Each ear of our serving robot hides a loudspeaker. Design the piece that holds the speaker and lets the sound out, while keeping fingers and cutlery off its paper cone. Two per robot make 120 a year.

Measure inward from the flat back of the ear's front lip. The lip has a round opening of 86 mm, and its back is flat out to 107 mm; your part is glued against it from inside. The speaker is 57 mm across, weighs 35 g, and is glued in from behind with the front of its rim 8 mm in from the datum. Its cone needs a little air in front. Guests see the piece through the opening, so it should look like the inside of an ear cup. It gets wiped with a damp cloth.

The piece is a shallow funnel that joins two circles, the ear's 86 mm opening and the 57 mm speaker. A rim 94 mm across and 2 mm thick gives the glue a 4 mm land behind the lip. From there the front slopes in from 82 mm to a 52 mm grille, broken by one raised ring.

The grille is 1.6 mm thick, and its back stands 1 mm ahead of the speaker's rim, so the cone has air to move. It has 127 holes of 1.5 mm, in six rings 3.5 mm apart round a middle one. A finger can't enter, and 224 mm2 stays open for sound. The holes are this small because of forks: the tip of a slim one is under 2 mm wide and would pass a hole of 2.4 mm, and the speaker's moving edge lies only 3.6 mm behind the grille's face. To touch it through 1.5 mm, a tine would have to stay thinner than that over its first 3.6 mm, and a fork's tines widen sooner.

At the back, a collar 3 mm deep and 57.6 mm inside, with a wall of 1.8 mm, centres the speaker while its glue sets. Nylon powder prints stray by about 0.3 mm at this size, so with a play of only 0.1 mm some collars wouldn't let the speaker in. The play of 0.6 mm takes up that scatter, and the glue fills what is left.

Printed in nylon powder, funnel, grille and collar are one piece without a tool. It is painted grey afterwards.

The part in build123d (millimetres):

```python
"""Ear cone. Carries the loudspeaker behind its grille.

z points outward from the head's middle; the flat back of the ear's lip is at z = 119.
"""

import math
from build123d import *

EAR_TOP = 123
EAR_MOUTH_R = 43
EAR_GRILLE_R = 26


def polar(r, degrees):
    return r * math.cos(math.radians(degrees)), r * math.sin(math.radians(degrees))


def ring_of(count, pitch_circle, first=45):
    return [polar(pitch_circle / 2, first + 360 * k / count) for k in range(count)]


SPEAKER_D = 57
SPEAKER_Y = 111


def rounded(corners, closed=True):
    """Lines through the corners (x, y, radius), each corner rounded: a face, or a wire if it is open."""
    points, edges, ends = [Vector(c[0], c[1]) for c in corners], [], []
    for k, p in enumerate(points):
        r = corners[k][2] if len(corners[k]) > 2 else 0
        if r:
            a, b = (points[k - 1] - p).normalized(), (points[(k + 1) % len(points)] - p).normalized()
            half = math.radians(a.get_angle(b)) / 2
            ends.append((p + a * (r / math.tan(half)), p + (a + b).normalized() * (r / math.sin(half) - r), p + b * (r / math.tan(half))))
        else:
            ends.append((p, p, p))
    for k, (first, middle, last) in enumerate(ends):
        if first != last:
            edges.append(Edge.make_three_point_arc(first, middle, last))
        if (closed or k + 1 < len(ends)) and (last - ends[(k + 1) % len(ends)][0]).length > 1e-6:
            edges.append(Edge.make_line(last, ends[(k + 1) % len(ends)][0]))
    if not closed:
        return Wire(edges)
    face = Face(Wire(edges))
    return face if face.normal_at().Z > 0 else -face


def turned(section):
    """A body of revolution about z from its half section (r, z, radius)."""
    with BuildPart() as body:
        with BuildSketch(Plane.XZ):
            add(rounded(section))
        revolve(axis=Axis.Z)
    return body.part


seat, top, r = SPEAKER_D / 2 + 0.3, EAR_TOP - 4.05, EAR_GRILLE_R  # the speaker's play takes up the print's scatter
with BuildPart() as cone:
    add(turned([(0, SPEAKER_Y + 1), (r - 1, SPEAKER_Y + 1), (r - 1, SPEAKER_Y), (seat, SPEAKER_Y), (seat, SPEAKER_Y - 3), (seat + 1.8, SPEAKER_Y - 3), (seat + 1.8, SPEAKER_Y + 1.5), (EAR_MOUTH_R, top - 2),
                (EAR_MOUTH_R + 4, top - 2), (EAR_MOUTH_R + 4, top), (EAR_MOUTH_R - 2, top), (r + 8, top - 2), (r + 6, top - 0.5, 1), (r + 3, top - 1.5, 1), (r, SPEAKER_Y + 2.6), (0, SPEAKER_Y + 2.6)]))
    with Locations((0, 0), *[p for k in range(1, 7) for p in ring_of(6 * k, 7 * k, 0)]):
        Hole(0.75)  # keeps a fork's tip off the speaker

result = cone.part
```
